Between two neighbouring plates in a freezer drawer stands a cross wall, one every 90 mm. Both plates, 127.76 x 85.48 mm and up to 44.9 mm high, must rest level on it, because their far sides lie on steel 0.8 mm above the floor. Heights count from the floor's top, depths from the wall's rear face. The floor is flat over 128.8 mm and has two pegs, 3 mm wide and 0.35 mm high, 60 mm apart and 8 mm forward; finger holes start about 20 mm away on either side. Rails 14 mm high run along both sides, with inner faces 132 mm apart and lower edges at 32.9 mm. The sheet above is at 49.3 mm. Each plate weighs up to 0.3 kg, but a stuck one gets levered against the wall by hand at -80 °C. At 35,000 a year, this is the piece made most often.

The wall has to support a plate on each side, yet one bent edge can point only one way. So I split it: a 92 mm foot points forward, and two 16 mm heels at the ends point to the rear. Slits 2 mm wide with round ends part them, so each folds without tearing. All are 0.8 mm thick and put both plates at the same height as their far sides.

Stuck plates decide the gauge. 0.8 mm of 304 stainless is 2.4 times as stiff as 0.6 mm, and leaves 89.2 mm for an 85.48 mm plate.

Foot and heels reach 13.2 mm from the wall and stay clear of the finger holes. Two 3.2 mm holes in the foot fit the pegs. Ears 14 mm long and 12 mm high lie against the rails for one spot weld each, 130.4 mm apart inside so that a plate lifts past. A progressive die makes the whole shape, and the volume easily carries it.

CAD program (OpenSCAD, mm):

```openscad
// Divider.

$fn = 96;

EPS = 0.01;

THIN = 0.6;  // gauges
THICK = 0.8;
ROUND = 2;  // radius of free corners
BAY_W = 130;
DRAWER_H = 48;
RUNNER_H = 0.5;
FLOOR_Z = RUNNER_H + THIN;
PEG_D = 3;
PEG_PLAY = 0.2;
PEG_PITCH = 60;
PEG_Y = 8;
WALL_W = 128;
FOOT = 14;
HEEL_W = 16;  // both ends of a divider's foot point to the rear, so that every plate lies level on feet
SLIT = 2;
RAIL_H = 14;
EAR_PLAY = 0.2;  // nothing above a plate's seat is narrower than the seat
EAR_X = BAY_W / 2 + EAR_PLAY + THICK;  // outer face of the ears, inner face of the rails
EAR_Z = DRAWER_H - RAIL_H - FLOOR_Z;
EAR_H = 12;
DIVIDER_EAR = 14;
DIVIDER_H = EAR_Z + EAR_H;

// Section of a flange that grows from a sheet's edge at x = 0 and turns up; the sheet's outer face is y = 0.
// It reaches into the sheet by EPS.
module flange(length, t) {
    step = 360 / $fn;
    polygon(concat(
        [[-EPS, 0]],
        [for (a = [-90:step:0]) [2 * t * cos(a), 2 * t + 2 * t * sin(a)]],
        [[2 * t, length], [t, length]],
        [for (a = [0:-step:-90]) [t * cos(a), 2 * t + t * sin(a)]],
        [[-EPS, t]]
    ));
}

// Section of a folded channel.
module channel(width, height, t) {
    translate([-width / 2 + 2 * t, 0])
        square([width - 4 * t, t]);
    for (side = [0, 1])
        mirror([side, 0])
            translate([width / 2 - 2 * t, 0])
                flange(height, t);
}

// Ears for the rails, their free corners rounded.
module ears(ear) {
    intersection() {
        translate([0, 0, EAR_Z - EPS])
            linear_extrude(EAR_H + 2 * EPS)
                mirror([0, 1])
                    channel(2 * EAR_X, ear + EPS, THICK);
        rotate([90, 0, 90])
            linear_extrude(2 * EAR_X + 2 * EPS, center = true)
                hull() {
                    for (z = [EAR_Z + ROUND, EAR_Z + EAR_H - ROUND])
                        translate([-ear + ROUND, z])
                            circle(ROUND);
                    translate([-ROUND, EAR_Z])
                        square([ROUND + EPS, EAR_H]);
                }
    }
}

// A wall across the drawer, its outer face on y = 0; its foot and an ear for each rail point to -y.
module cross_wall(height, ear, foot_w) {
    translate([-WALL_W / 2, -THICK, 2 * THICK])
        cube([WALL_W, THICK, height - 2 * THICK]);
    difference() {
        translate([0, 0, 2 * THICK])
            rotate([0, 90, 180])
                linear_extrude(foot_w, center = true)
                    flange(FOOT, THICK);
        for (x = [-PEG_PITCH / 2, PEG_PITCH / 2])
            translate([x, -PEG_Y, -EPS])
                cylinder(d = PEG_D + PEG_PLAY, h = THICK + 2 * EPS);
    }
    ears(ear);
}

module divider() {
    difference() {
        union() {
            cross_wall(DIVIDER_H, DIVIDER_EAR, WALL_W - 2 * (HEEL_W + SLIT));
            for (x = [-WALL_W / 2, WALL_W / 2 - HEEL_W])
                translate([x, -THICK, 2 * THICK])
                    rotate([0, 90, 0])
                        linear_extrude(HEEL_W)
                            flange(FOOT, THICK);
        }
        // Reliefs between foot and heels
        for (side = [-1, 1])
            translate([side * (WALL_W - 2 * HEEL_W - SLIT) / 2, EPS, 2 * THICK])
                rotate([90, 0, 0])
                    cylinder(r = SLIT / 2, h = THICK + 2 * EPS);
    }
}

divider();
```
